Design the output arm of a miniature aircraft servo, which turns 0.11 N m at stall into the pull of a 0.6 mm wire pushrod. The wire must fit at three or more radii, the longest at least 6 mm, on either side of the axis.

With heights from the case's underside, the output shaft ends in a serration of 15 teeth, 3.15 mm over the tips and 2.75 mm at the roots, from 18.5 to 20.5 mm. The fixed collar round it ends at 18.35 mm. A 1.2 x 4 mm screw with a 1.9 mm head, 0.7 mm high, enters a hole in the shaft that reaches down to 16.5 mm. Nothing may stand above 25 mm. The user must be able to lift the arm off and refit it at another angle. We make 100,000 a year for dry outdoor use.

Two arms let the user choose the side, and holes of 0.7 mm at 3.6, 5.1 and 6.6 mm give three radii on each. At the outer hole the pull is 110 / 6.6 = 17 N.

The arms are 1.2 mm thick and taper from 3.6 to 2.8 mm, since the bending falls toward the tip. At the hub's edge it is 16.7 x 4.25 = 71 N mm, or about 35 MPa with the rounded edges allowed for. Unfilled nylon carries that and bends before it snaps.

The hub is 4.7 mm across and starts at 18.6 mm, 0.25 mm clear of the collar. Its serration is 0.02 mm tight on the diameter, so it takes out the play yet still pulls off by hand. The screw sits in a counterbore at 21.2 mm and clamps a 0.7 mm web onto the shaft's end.

The mould parts at the arms, and all holes lie along its opening.

The part in build123d (millimetres):

```python
"""Horn. Two arms along y. Heights are the case's."""

import math
from build123d import *

LEAD_IN = 0.3
SPLINE_TEETH, SPLINE_D, SPLINE_ROOT_D, SPLINE_Z, SPLINE_PRESS = 15, 3.15, 2.75, (18.5, 20.5), 0.02
HUB_D, HUB_Z, HUB_EDGE_R = 4.7, (18.6, 21.7), 0.18
ARM_REACH, ARM_ROOT, ARM_TIP, ARM_Z = 7.9, 3.6, 2.8, (20.1, 21.3)
ARM_EDGE_R, ARM_BLEND_R = 0.3, 0.2
HORN_HOLES, HORN_HOLE_D = (3.6, 5.1, 6.6), 0.7
HORN_SEAT_D = 2
HORN_SEAT_Z = 21.2
HORN_SCREW_D = 1.2


def pull(z_from, z_to, taper=0, mode=Mode.ADD, outline=None):
    """Extrudes the outline, or else the sketch just drawn, between two heights, narrowing from the first by the taper."""
    solids = extrude(outline, amount=abs(z_to - z_from), dir=(0, 0, 1), mode=Mode.PRIVATE).solids()
    if taper:
        solids = [solid.draft(solid.faces().filter_by(Plane.XY, reverse=True), Plane.XY, taper) for solid in solids]
    add([Pos(0, 0, z_from) * (solid if z_to > z_from else solid.mirror(Plane.XY)) for solid in solids], mode=mode)


def round_feature(at, d_from, d_to, z_from, z_to, mode):
    """A cylinder or cone along z."""
    (low, d_low), (high, d_high) = sorted([(z_from, d_from), (z_to, d_to)])
    with Locations((*at, (low + high) / 2)):
        if d_low == d_high:
            Cylinder(d_low / 2, high - low, mode=mode)
        else:
            Cone(d_low / 2, d_high / 2, high - low, mode=mode)


def boss(at, d, z_root, z_end, taper=1):
    round_feature(at, d, d - 2 * abs(z_end - z_root) * math.tan(math.radians(taper)), z_root, z_end, Mode.ADD)


def seat(at, d, z_mouth, z_end, lead_in=LEAD_IN):
    """A hole, chamfered at its mouth."""
    round_feature(at, d, d, z_mouth, z_end, Mode.SUBTRACT)
    if lead_in:
        round_feature(at, d + 2 * lead_in, d, z_mouth, z_mouth + math.copysign(lead_in, z_end - z_mouth), Mode.SUBTRACT)


def edges_at(part, z):
    return [edge for edge in part.edges() if abs(edge.bounding_box().min.Z - z) + edge.bounding_box().size.Z < 1e-4]


def spline_outline(play=0):
    """The serration between output shaft and horn."""
    corners = [(step, d / 2 + play) for step, d in ((-0.12, SPLINE_D), (0.12, SPLINE_D), (0.38, SPLINE_ROOT_D), (0.62, SPLINE_ROOT_D))]
    with BuildSketch() as outline:
        Polygon(*[Vector(r, 0).rotate(Axis.Z, 360 * (k + step) / SPLINE_TEETH) for k in range(SPLINE_TEETH) for step, r in corners], align=None)
    return outline.sketch


tip_y = ARM_REACH - ARM_TIP / 2
with BuildPart() as horn:
    with BuildSketch():
        with BuildLine():
            for side in (-1, 1):
                out = Line((side * ARM_ROOT / 2, 0), (side * ARM_TIP / 2, side * tip_y))
                tip = TangentArc(out @ 1, (-side * ARM_TIP / 2, side * tip_y), tangent=out % 1)
                Line(tip @ 1, (-side * ARM_ROOT / 2, 0))
        make_face()
    pull(*ARM_Z)
    fillet(edges_at(horn, ARM_Z[1]) + edges_at(horn, ARM_Z[0]), ARM_EDGE_R)
    skirt = ARM_Z[0] - ARM_EDGE_R
    boss((0, 0), HUB_D, skirt, HUB_Z[1], 0)
    hub = horn.faces().filter_by(GeomType.CYLINDER).sort_by(SortBy.AREA)[-1]
    fillet([edge for edge in hub.edges() if skirt < edge.center().Z < ARM_Z[1] + 0.01 and abs(edge.center().Y) > ARM_ROOT / 4], ARM_BLEND_R)
    boss((0, 0), HUB_D, skirt, HUB_Z[0], 2)
    fillet(edges_at(horn, HUB_Z[1]), HUB_EDGE_R)
    with BuildSketch():
        add(spline_outline(-SPLINE_PRESS / 2))
    pull(HUB_Z[0], SPLINE_Z[1], mode=Mode.SUBTRACT)
    round_feature((0, 0), SPLINE_D + 0.2, SPLINE_ROOT_D - 0.1, HUB_Z[0], HUB_Z[0] + 0.35, Mode.SUBTRACT)
    seat((0, 0), HORN_SEAT_D, HUB_Z[1], HORN_SEAT_Z, 0)
    seat((0, 0), HORN_SCREW_D + 0.1, HORN_SEAT_Z, SPLINE_Z[1], 0)
    with Locations(*[(0, side * radius, ARM_Z[1]) for radius in HORN_HOLES for side in (-1, 1)]):
        Hole(HORN_HOLE_D / 2)

result = horn.part
```
